The user's loose lever plugs into this part, which works the pump of a floor jack.

Datum is the front pivot pin, on top of a rocking link 18 mm wide. The plunger's pin is 32.9 mm behind and 4.5 mm below; the plunger's head there is round, 12.5 mm across. Both pins are 8 mm and hold 25 mm between head and clip.

The lever is an 18 mm tube with a small pin on its upper side, 4 mm in diameter and 3 mm high, 61.5 mm from its end. It must slide in by hand, keep its bend upward and not slip out while pumping. The hand pushes with 400 N, 317 mm behind datum; the plunger pushes back with 3 kN.

When the plunger has risen 24 mm, the part must stop against the rocking link, with the lever's axis in the part at 27° to the link's length. The link's end is cut to lie square to that axis then, 8 mm behind datum. 100,000 a year.

The lever has to lie close above the plunger's head yet be gripped over a good length. I put its axis 11 mm above datum, so its underside clears the head by 0.25 mm when it lies central in its play. The hand's push tips it further clear; on the lift it may rest lightly on the head. The socket runs from 15 to 80 mm behind datum. Over those 65 mm the hand's 400 N becomes about 1.5 kN at the lever's tip.

It is pressed from 3 mm S355, 25 mm wide outside and 19 mm inside, which gives the lever 1 mm of play. Only the last 20 mm is closed all round. Ahead of that the underside is open for the plunger, and the sides reach down as cheeks for the two pins.

A notch 5 mm wide in the mouth takes the lever's pin and keeps the bend up. A cross slot at its end catches the pin when the lever turns a little. The notch is 6.5 mm deep, so with the pin in the slot the lever's end lies 14 to 14.5 mm behind datum, behind the inner bend of the tab, which begins at 14 mm. With a notch 8.5 mm deep the end would lie at 12 to 12.5 mm, under that bend. The hand's push would lift it against the bend and drive the lever back by up to 2 mm, where the pin no longer enters the slot and the lever can slip out. 2 mm of wall stays behind the slot. At the front, a tab bent down from the top lands on the rocking link and ends the stroke.

The seam and tab are welded, and the part is powder coated.

The part in FreeCAD (millimetres):

```python
"""Socket."""

import FreeCAD as App
import Part
from FreeCAD import Vector
from math import atan2, cos, degrees, radians, sin


def step(point, length, angle):
    """The point that lies a length further on, at an angle from +x."""
    return point[0] + length * cos(radians(angle)), point[1] + length * sin(radians(angle))


def swung(point, angle, origin=(0, 0)):
    """A point of a piece that stands at origin, turned by an angle."""
    return step(step(origin, point[0], angle), point[1], angle + 90)


PIVOT = (205, 109)
REAR = (415, 48)
ARM_DROP = 14
CRANK = (3.5, -54)
EYE = swung(CRANK, ARM_DROP, PIVOT)
TILT = degrees(atan2(EYE[1] - REAR[1], REAR[0] - EYE[0]))
PUMP_X = -19
PUMP_PIN_Z = 46
PUMP_PIN_D = 8
LUG, ROCKER_L, ROCKER_LEAN = (-50, 25), 24, 5  # it swings to both sides of upright, which spares the plunger
FULCRUM = step(LUG, ROCKER_L, 90 + ROCKER_LEAN)
SOCKET_PIN = swung((PUMP_X - FULCRUM[0], PUMP_PIN_Z - FULCRUM[1]), -TILT)
SOCKET_T, SOCKET_HALF, SOCKET_FLAT, SOCKET_Z, SOCKET_X = 3, 12.5, 3, 11, (15, 80)  # flats between its bends
SOCKET_R = SOCKET_HALF - SOCKET_FLAT / 2 - SOCKET_T
WING_X, SEAM, NOTCH, BAYONET = 60, 0.7, (6.5, 5), (4.5, 25)  # the notch ends in a cross slot: width, and degrees to each side; the notch's depth keeps the lever's end behind the tab's bend
CHEEK_TOP = SOCKET_Z + SOCKET_FLAT / 2
CHEEK = [(-10, CHEEK_TOP, 3), (-10, -10, 6), (WING_X - 7, -14, 10), (WING_X - 4, SOCKET_Z - SOCKET_FLAT / 2, 2)]
STOP_W, STOP_H, STOP_X = 18, 16.5, SOCKET_X[0] - 1 - 2 * SOCKET_T
EAR = [(12, CHEEK_TOP), (12, CHEEK_TOP + 4), (6, CHEEK_TOP + 4, 2), (1, CHEEK_TOP)]  # the stop is welded between the ears, as the seam is; the beads are left off


def profile_plate(corners, y, width):
    """A plate from y to y + width with an outline in x and z; a corner's third number is its radius."""
    points = [Vector(c[0], y, c[1]) for c in [*corners, corners[0]]]
    plate = Part.Face(Part.makePolygon(points)).extrude(Vector(0, width, 0))
    for x, z, radius in [c for c in corners if len(c) == 3]:
        middle = Vector(x, y + width / 2, z)
        edges = [e for e in plate.Edges if e.CenterOfMass.distanceToPoint(middle) < 1e-4]
        plate = plate.makeFillet(radius, edges)
    return plate


def rounded_bar(x, z, length, width, height, radius):
    """A bar along +x from x, centred on y = 0 and z, with its long edges rounded."""
    bar = Part.makeBox(length, width, height, Vector(x, -width / 2, z - height / 2))
    return bar.makeFillet(radius, [e for e in bar.Edges if e.BoundBox.XLength > length / 2])


def turned_down(x, top, t, radius, width, foot):
    """A tab that leaves a top face at x toward +x and bends down to the height foot."""
    corners = [(x, top), (x, top - t), (x + 1 + radius, top - t, radius), (x + 1 + radius, foot),
               (x + 1 + radius + t, foot), (x + 1 + radius + t, top, radius + t)]
    return profile_plate(corners, -width / 2, width)


top, low = SOCKET_Z + SOCKET_HALF, SOCKET_Z - SOCKET_FLAT / 2
length = SOCKET_X[1] - SOCKET_X[0]

# the barrel
inner = 2 * (SOCKET_HALF - SOCKET_T)
bore = rounded_bar(SOCKET_X[0], SOCKET_Z, length, inner, inner, SOCKET_R)
seam = Part.makeBox(length, SEAM, SOCKET_HALF, Vector(SOCKET_X[0], -SEAM / 2, SOCKET_Z - SOCKET_HALF))
below = Part.makeBox(100, 40, 40, Vector(WING_X - 100, -20, low - 40))
part = rounded_bar(SOCKET_X[0], SOCKET_Z, length, 2 * SOCKET_HALF, 2 * SOCKET_HALF, SOCKET_R + SOCKET_T)
part = part.cut(bore).cut(seam).cut(below)

# the cheeks
for y in (-SOCKET_HALF, SOCKET_HALF - SOCKET_T):
    cheek = profile_plate([*CHEEK, (WING_X, low), (WING_X, CHEEK_TOP), *EAR], y, SOCKET_T)
    for x, z in [(0, 0), SOCKET_PIN]:
        cheek = cheek.cut(Part.makeCylinder(PUMP_PIN_D / 2, SOCKET_T + 2, Vector(x, y - 1, z), Vector(0, 1, 0)))
    part = part.fuse(cheek)

# the stop
tab = turned_down(-SOCKET_X[0], top, SOCKET_T, SOCKET_T, SOCKET_FLAT, top - STOP_H)
tab.rotate(Vector(0, 0, 0), Vector(0, 0, 1), 180)
part = part.fuse(tab)
plate_h = STOP_H - 2 * SOCKET_T
plate = rounded_bar(STOP_X, top - 2 * SOCKET_T - plate_h / 2, SOCKET_T, STOP_W, plate_h, 2)
part = part.fuse(plate)

notch = Part.makeBox(
    2 * NOTCH[0], NOTCH[1], 2 * SOCKET_T, Vector(SOCKET_X[1] - NOTCH[0], -NOTCH[1] / 2, top - 2 * SOCKET_T)
)
part = part.cut(notch)

# the bayonet's cross slot
x0 = SOCKET_X[1] - NOTCH[0]
x1 = x0 + BAYONET[0]
z0, z1 = top - 1.5 * SOCKET_T, top + SOCKET_T / 2
for s in (-1, 1):
    y = s * SOCKET_FLAT / 2
    section = Part.Face(Part.makePolygon(
        [Vector(x0, y, z0), Vector(x1, y, z0), Vector(x1, y, z1), Vector(x0, y, z1), Vector(x0, y, z0)]
    ))
    slot = section.revolve(Vector(0, y, CHEEK_TOP), Vector(-s, 0, 0), BAYONET[1])
    part = part.cut(slot)

result = part.removeSplitter()
Part.show(result)
```
